To set a robot's swing axis to zero, a fitter reads a pointer on the turning frame against a scale on the fixed base. From the swing axis and upward from the scale's face, the frame offers an upright pad at 206 mm radius, 38 mm wide and 63 to 91 mm high, with two M5 threads 20 mm apart at 81 mm; the scale's lines, 4 mm apart, begin at 261 mm radius and run outward. It carries no load, gets release spray and the odd knock, and 300 are needed a year.

The pointer has to step from an upright pad out to a flat scale 55 mm further from the axis, and a bent strip does that in one piece. It is laser-cut from 2 mm stainless steel, which needs no paint that could blur the tip, and bent twice.

The strip is 34 mm wide, which suits the pad and its two 5.5 mm holes. From the pad it runs 26 mm straight out, then slopes down and outward to a radius of about 261 mm, where the lines begin, so it leaves them in view.

The tip ends 5 mm above the scale, so the two never touch. Over the last 18 mm the strip narrows to 1 mm, a quarter of the spacing of the lines. The bends have an inner radius of 2 mm, equal to the sheet.

CAD program (CadQuery, mm):

```python
"""Sync pointer. The swing axis is z, the pointer reaches out toward -x, and the scale's face lies at z = 237."""

import math
import cadquery as cq

CLEAR = {3: 3.4, 4: 4.5, 5: 5.5, 6: 6.6, 8: 9, 10: 11, 12: 13.5, 16: 17.5, 20: 24}

POINTER_FACE, POINTER_SHEET, POINTER_HALF, POINTER_TIP = -206, 2, 17, (0.5, 18)  # the tip: half its width, and its length
POINTER_SCREWS = [(y, 318) for y in (-10, 10)]
POINTER = [(POINTER_FACE, 328), (POINTER_FACE, 300), (-232, 300), (-260, 242)]  # along the face that lies on the frame

top, heel, knee, tip = POINTER
bend = math.atan2(knee[1] - tip[1], knee[0] - tip[0])

# the corners of the sheet's other face
far_top = (top[0] - POINTER_SHEET, top[1])
far_heel = (heel[0] - POINTER_SHEET, heel[1] + POINTER_SHEET)
far_knee = (knee[0] - POINTER_SHEET * math.tan(bend / 2), knee[1] + POINTER_SHEET)
far_tip = (tip[0] - POINTER_SHEET * math.sin(bend), tip[1] + POINTER_SHEET * math.cos(bend))


def bend_edge(corner):
    return cq.selectors.NearestToPointSelector((corner[0], 0, corner[1]))


# the bent strip, with an inner radius equal to the sheet's thickness
part = (
    cq.Workplane("XZ")
    .polyline([*POINTER, far_tip, far_knee, far_heel, far_top])
    .close()
    .extrude(POINTER_HALF, both=True)
    .edges(bend_edge(far_heel) + bend_edge(knee))
    .fillet(POINTER_SHEET)
    .edges(bend_edge(heel) + bend_edge(far_knee))
    .fillet(2 * POINTER_SHEET)
)

leg = cq.Plane(origin=(tip[0], 0, tip[1]), xDir=(0, 1, 0), normal=(tip[1] - knee[1], 0, knee[0] - tip[0]))  # its y runs down to the tip
for s in (1, -1):
    part = part.cut(
        cq.Workplane(leg)
        .polyline([
            (s * POINTER_TIP[0], 0),
            (s * POINTER_HALF, -POINTER_TIP[1]),
            (s * 20, -POINTER_TIP[1]),
            (s * 20, 2),
            (s * POINTER_TIP[0], 2),
        ])
        .close()
        .extrude(4, both=True)
    )

part = part.cut(
    cq.Workplane("YZ", origin=(POINTER_FACE, 0, 0))
    .pushPoints(POINTER_SCREWS)
    .circle(CLEAR[5] / 2)
    .extrude(3, both=True)
)

result = part
```
